- When the motor of a dancing toy reverses, this part swings a gear from one mesh to another, so that one wheel keeps its direction.
- It pivots on a 1.5 mm steel shaft that turns inside it at 1,330 rpm, either way.
- 7.6 mm from the shaft it holds the gear's steel pin firmly. The pin has a 0.9 mm knurled tail below a 1.2 mm shoulder.
- Along the shaft: a fixed case face at 0, a pinion's back at 1.4 mm. At the pin, the gear's back lies at 1.7 mm, with a spring washer in between, 5 mm across, 0.4 mm high as fitted, pressing with 1.5 N.
- It swings 26°; the stops act on the pin, not on this part.
- Tooth forces on the pin reach about 3 N. Greased, indoors.
- 200,000 needed each year.

A light arm between two holes is all the job needs, but one hole must run freely and the other must grip. Acetal does both: it slides on the greased steel shaft, and it yields enough to take a knurled pin without cracking.

The thickness follows from the stack. The gear's back is at 1.7 mm; less 0.4 for the washer and 0.1 of clearance to the case, 1.2 mm is left. That also keeps 0.1 mm free of the pinion.

The outline is a plain hull of two circles. It is 5 mm across at the pin, so the spring washer has a full seat, and 3.4 mm at the shaft, which leaves 0.9 mm of wall round the 1.6 mm bore. The pin's hole is 0.88 mm, a press fit before the knurl bites, with a small lead-in on the side where the pin enters. It is moulded flat, with both holes along the draw.

CAD program (CadQuery, mm):

```python
"""Carrier. The shaft runs along z. z = 0 is the face toward the case, 0.1 mm above the case face itself; first_x and second_x are measured from the toy's middle."""

import math
import cadquery as cq


def polar(centre, length, degrees):
    return centre[0] + length * math.cos(math.radians(degrees)), centre[1] + length * math.sin(math.radians(degrees))


lead_in = 0.3
knurl_bite = 0.01  # on the plain wire's radius; the knurls stand 0.04 further out and aren't drawn
module = 0.4
pinion_teeth = 8
wheel_teeth = 30
centres = module * (pinion_teeth + wheel_teeth) / 2
first_x = 8.9
second_x = 10.5
running = 0.1
shaft_d = 1.5
swing_tail_d = 0.9
washer_d, washer_t, carrier_width = 5, 0.4, 3.4
carrier_t = second_x - washer_t - first_x

shaft_end, swing_end = (0, 0), (centres, 0)
shaft_r, swing_r = carrier_width / 2, washer_d / 2
tangent = math.degrees(math.acos((shaft_r - swing_r) / centres))
shaft_bore_d = shaft_d + running
tail_bore_d = swing_tail_d - 2 * knurl_bite

carrier = (
    cq.Workplane("XY")
    .moveTo(*polar(shaft_end, shaft_r, tangent))
    .threePointArc((-shaft_r, 0), polar(shaft_end, shaft_r, -tangent))
    .lineTo(*polar(swing_end, swing_r, -tangent))
    .threePointArc((centres + swing_r, 0), polar(swing_end, swing_r, tangent))
    .close()
    .extrude(carrier_t)
    .faces("<Z")
    .workplane(origin=(0, 0, 0))
    .cskHole(shaft_bore_d, shaft_bore_d + 2 * lead_in, 90)
    .faces(">Z")
    .workplane(origin=(centres, 0, carrier_t))
    .cskHole(tail_bore_d, tail_bore_d + 2 * 0.06, 90)
)

result = carrier
```
